A bumper bow protects the camera of a pipe crawler, and one of these on each side ties it to the hull: 600 a year, the same piece left and right if possible.

Datum is the hull's top over the front axle, y rearward.
- Bow: strip 10 wide and 5 thick, its ends at y -220, underside 16 up. M4 flush screws at y -226 and -241. Its top should run on level into ours.
- Hull: M4 threads at y -20, 15, 50 and 85, through a rail foot 4 thick that lies under us from y -100 to 96. The hull's flat top starts at y -34.
- The rail's nose has to hang from us by an M4 screw from below at y -88.

All these screws lie 63.5 from the centreline. Free width is 57 to 73 from it.

Loads at the bow's front, y -290: 150 N rearward per arm, and a 140 N knock downward that one arm may take alone. Sewage, grit and rough handling.

Every screw lies in one upright plane, so a flat plate on edge does the whole job and fits either side. I laser-cut it from 8 mm 304 stainless, which needs no coating to scratch off.

Over the hull it is 17 mm high. At y -34, where the support ends, the knock gives 140 N x 256 mm = 36 N m, or 93 MPa. The first hull screw's hole leaves 3.5 mm of thickness and up to 213 MPa, near yield, so that place is to be tested. Ahead of the rail it narrows to 14 mm, and a 5 mm step lets the bow lie flush.

The other weak place is the first bow screw: 9 mm of height, with a 4 mm threaded hole in 8 mm of thickness. There 140 N x 64 mm gives about 166 MPa with one arm taking everything, still below yield.

The holes are drilled through the plate's edges after cutting: four clear ones for the hull, two threads for the bow and a blind one for the rail. Both faces are chamfered 0.4 mm all round, since people will grab it.

CAD program (CadQuery, mm):

```python
"""Guard arm, drawn lying flat: x is the brief's y, y is the height over the ground, with the hull's top at 141, and z runs through the plate's thickness."""

import cadquery as cq

PITCH = {4: 0.7}
TAP_DRILL = {4: 3.3}
CLEAR = {4: 4.5}
EDGE_BREAK = 0.4  # where a hand meets a piece that is too long to be tumbled
TYRE_D = 200
AXLE_Z = TYRE_D / 2
HULL_Z = 41
HULL_TOP = AXLE_Z + HULL_Z
RAIL_T = 4
RAIL_SCREW_Y = -88  # the nose of each rail hangs on its guard arm
GUARD_Z, ARM_T = 162, 8
BOW_T = 5
BOW_END = -220
BOW_SCREWS_Y = (-226, -241)
ARM_TIP, ARM_KNEE, ARM_HEEL, ARM_BACK, ARM_DEEP = -248, -157, -100, 96, 14
ARM_SEAM = 0.6
ARM_SCREWS_Y = [-20 + 35 * k for k in range(4)]
ARM_Z = HULL_TOP + RAIL_T

step = GUARD_Z - BOW_T
under = GUARD_Z - ARM_DEEP

arm = (
    cq.Workplane("XY")
    .polyline([
        (ARM_TIP, under + 3), (ARM_TIP + 3, under), (ARM_KNEE, under),
        (ARM_HEEL, ARM_Z), (ARM_BACK, ARM_Z),
        (ARM_BACK, GUARD_Z - 4), (ARM_BACK - 4, GUARD_Z),
        (ARM_KNEE + ARM_SEAM, GUARD_Z), (ARM_KNEE, GUARD_Z - ARM_SEAM), (ARM_KNEE - ARM_SEAM, GUARD_Z),
        (BOW_END + 0.3, GUARD_Z), (BOW_END + 0.3, step), (ARM_TIP, step),
    ])
    .close()
    .extrude(ARM_T)
    .faces("|Z").edges().chamfer(EDGE_BREAK)
)

# screw holes down from the top edge
top = cq.Workplane("ZX", origin=(0, GUARD_Z, 0))
arm = arm.copyWorkplane(top).pushPoints([(ARM_T / 2, y) for y in BOW_SCREWS_Y]).hole(4)  # M4
arm = arm.copyWorkplane(top).pushPoints([(ARM_T / 2, y) for y in ARM_SCREWS_Y]).hole(CLEAR[4])

# M4 thread up from the bottom edge; its tap drill goes on for two pitches
arm = (
    arm.copyWorkplane(cq.Workplane("XZ", origin=(0, ARM_Z, 0)))
    .pushPoints([(RAIL_SCREW_Y, ARM_T / 2)])
    .cboreHole(TAP_DRILL[4], 4, 7.5, 7.5 + 2 * PITCH[4])
)

result = arm
```
